Front body of an underwater gripper: it seals the motor housing, guides the pull rod and carries the jaws. z = 0 is where the clamp's flat faces begin, positive forward.

- Housing: front face at z = -6, thread M32 × 1, 10 deep, then a 30 mm bore to z = -36, which narrows to 29 mm behind that.
- Drive, from the rear: 24 mm bearing and spacer. The spacer's shoulder presses forward at z = -15 with 500 N, and its spigot ends at z = -13. Two M3 side screws at z = -56.
- Rod 7.9 mm, with X-ring 7.65 × 1.78 and a bush 10 mm outside, 7 long.
- Clamp: bore 36.3; faces 24.3 apart from z = 0 to 12; M4 screw from below at z = 6.
- Jaw head: seats at z = 82, socket 15 mm by 14.5 deep; M3 screws above and below at z = 89 reach the rod's slot.
- 100 N across at z = 186; 300 m, salt water; 20 a year.

Nearly every surface shares one axis, so this is a turned part, in 6061-T6 and anodised.

The stem is 20 mm across with an 8.5 mm way for the rod. At its root 100 N × 176 mm makes 23 MPa. The spigot for the head, 14.94 mm, sees more: 100 × 104 mm, 35 MPa.

Behind the thread two grooves of 26.8 mm floor take 26.5 × 2 O-rings at 20% squeeze. Only 1.4 mm of wall is left over the 24 mm bearing bore there, and 3 × 26.8 / 2.8 = 29 MPa is still low.

The X-ring's seat is bored to 10.9 mm, a 16% squeeze, and opens rearward through a lead-in, so the spacer's spigot can push the ring home. The bush sits just ahead and keeps the rod off the aluminium. A 36 mm collar with flats 24 apart and a tapped hole stops the gripper from rolling or sliding in its clamp.

The model, in CadQuery:

```python
"""Claw nose."""

import math
import cadquery as cq

SIDES = (1, -1)
CLEAR = {2: 2.4, 2.5: 2.9, 3: 3.4, 4: 4.5, 5: 5.5, 6: 6.6}  # clearance holes, ISO 273
CLAW_STEM_D, CLAW_STEM_L = 20, 82
CLAW_D, CLAW_BORE, CLAW_THREAD, CLAW_BODY = 36, 30, 32, (-206, -6)
CLAW_SPIGOT_THREAD = 8
CLAW_SEAT_L = 30
CLAW_GROOVE_D, CLAW_GROOVE_W, CLAW_GROOVES, CLAW_RELIEF = 26.8, 2.7, (19, 25), (30.4, 2)  # for O-rings 26.5 x 2
CLAW_SPIGOT_D, CLAW_SPIGOT_END, NOSE_END, NOSE_FLOOR = 15, 96, -62, -15
NOSE_COLLAR, NOSE_FLATS, NOSE_SCREW_Z = 10, 24, 6  # flats and a screw hold the nose in the clamp, against roll and push
BEARING = (12, 24, 6)
MOUNT_D = 28
MOUNT_SCREW_Z = -56
ROD_D = 8
ROD_SEAL, SEAL_MOUTH, SEAL_SPIGOT = (10.9, 2.4), (12, 1.5), 2  # bored seat for an X-ring 7.65 x 1.78, its lead-in, and the spacer's spigot behind it
ROD_SEAL_Z = NOSE_FLOOR + SEAL_SPIGOT
ROD_BUSH, ROD_BUSH_Z = (10, 7), ROD_SEAL_Z + ROD_SEAL[1]  # plastic bushes in nose and head keep the steel rod off the aluminium
NOSE_TAIL = [(MOUNT_D + 0.6, NOSE_END, 0.5), (MOUNT_D + 0.6, CLAW_BODY[1] - CLAW_SEAT_L + 1)]
NOSE_OUTSIDE = [*NOSE_TAIL, (CLAW_BORE - 0.1, CLAW_BODY[1] - CLAW_SEAT_L + 2), (CLAW_BORE - 0.1, CLAW_BODY[1] - CLAW_SPIGOT_THREAD),
    (CLAW_THREAD, CLAW_BODY[1] - CLAW_SPIGOT_THREAD, 0.7), (CLAW_THREAD, CLAW_BODY[1]),
    (CLAW_D, CLAW_BODY[1], 0.3), (CLAW_D, NOSE_COLLAR, 1), (CLAW_STEM_D, NOSE_COLLAR), (CLAW_STEM_D, CLAW_STEM_L, 0.3),
    (CLAW_SPIGOT_D - 0.06, CLAW_STEM_L), (CLAW_SPIGOT_D - 0.06, CLAW_SPIGOT_END, 0.7)]
NOSE_INSIDE = [(ROD_D + 0.5, CLAW_SPIGOT_END), (ROD_D + 0.5, ROD_BUSH_Z + ROD_BUSH[1]), (ROD_BUSH[0], ROD_BUSH_Z + ROD_BUSH[1]), (ROD_BUSH[0], ROD_BUSH_Z),
    (ROD_SEAL[0], ROD_BUSH_Z), (ROD_SEAL[0], NOSE_FLOOR + SEAL_MOUTH[1]), (SEAL_MOUTH[0], NOSE_FLOOR), (BEARING[1], NOSE_FLOOR),
    (BEARING[1], NOSE_END, 0.5)]
HEAD_T = 22
HEAD_SCREW_Z = 89
SUNK_HEAD_D = 6.8


def chamfered(corners, side=-1):
    """Corners (diameter, z, chamfer) as points (diameter, z); the end faces run toward the axis (side -1) or away from it."""
    path = [(corners[0][0] + side, corners[0][1]), *corners, (corners[-1][0] + side, corners[-1][1])]
    points = []
    for before, (d, z, *size), after in zip(path, path[1:], path[2:]):
        for other in (before, after) if size else ():
            run = math.hypot((other[0] - d) / 2, other[1] - z)
            points.append((d + (other[0] - d) * size[0] / run, z + (other[1] - z) * size[0] / run))
        if not size:
            points.append((d, z))
    return points


def band(inner, outer, start, end):
    """A plain ring or groove."""
    return cq.Workplane("XY", origin=(0, 0, start)).circle(outer / 2).circle(inner / 2).extrude(end - start)


nose = (
    cq.Workplane("XZ")
    .polyline([(d / 2, z) for d, z in chamfered(NOSE_OUTSIDE) + chamfered(NOSE_INSIDE, 1)])
    .close()
    .revolve(360, (0, 0, 0), (0, 1, 0))
)
for z in CLAW_GROOVES:
    nose = nose.cut(band(CLAW_GROOVE_D, CLAW_D, CLAW_BODY[1] - z - CLAW_GROOVE_W / 2, CLAW_BODY[1] - z + CLAW_GROOVE_W / 2))
nose = nose.cut(band(CLAW_RELIEF[0], CLAW_D, CLAW_BODY[1] - CLAW_RELIEF[1], CLAW_BODY[1]))

flats = (
    cq.Workplane("XY")
    .pushPoints([(0, s * (NOSE_FLATS + CLAW_D) / 2) for s in SIDES])
    .box(CLAW_D, CLAW_D, NOSE_COLLAR, centered=(True, True, False))
)
lock_hole = cq.Workplane("XZ", origin=(0, 0, NOSE_SCREW_Z)).circle(2).extrude(NOSE_FLATS / 2)
guide_holes = cq.Workplane("XZ", origin=(0, 0, HEAD_SCREW_Z)).circle(1.5).extrude(HEAD_T / 2, both=True)
nose = nose.cut(flats).cut(lock_hole).cut(guide_holes)

for s in SIDES:
    seat = cq.Workplane(cq.Plane(origin=(s * MOUNT_D / 2, 0, MOUNT_SCREW_Z), xDir=(0, 1, 0), normal=(s, 0, 0)))
    nose = (
        nose.cut(seat.circle(SUNK_HEAD_D / 2).extrude(1))  # the screw head sits just below the surface
        .copyWorkplane(seat)
        .cskHole(CLEAR[3], SUNK_HEAD_D, 90, 4)
    )

result = nose
```
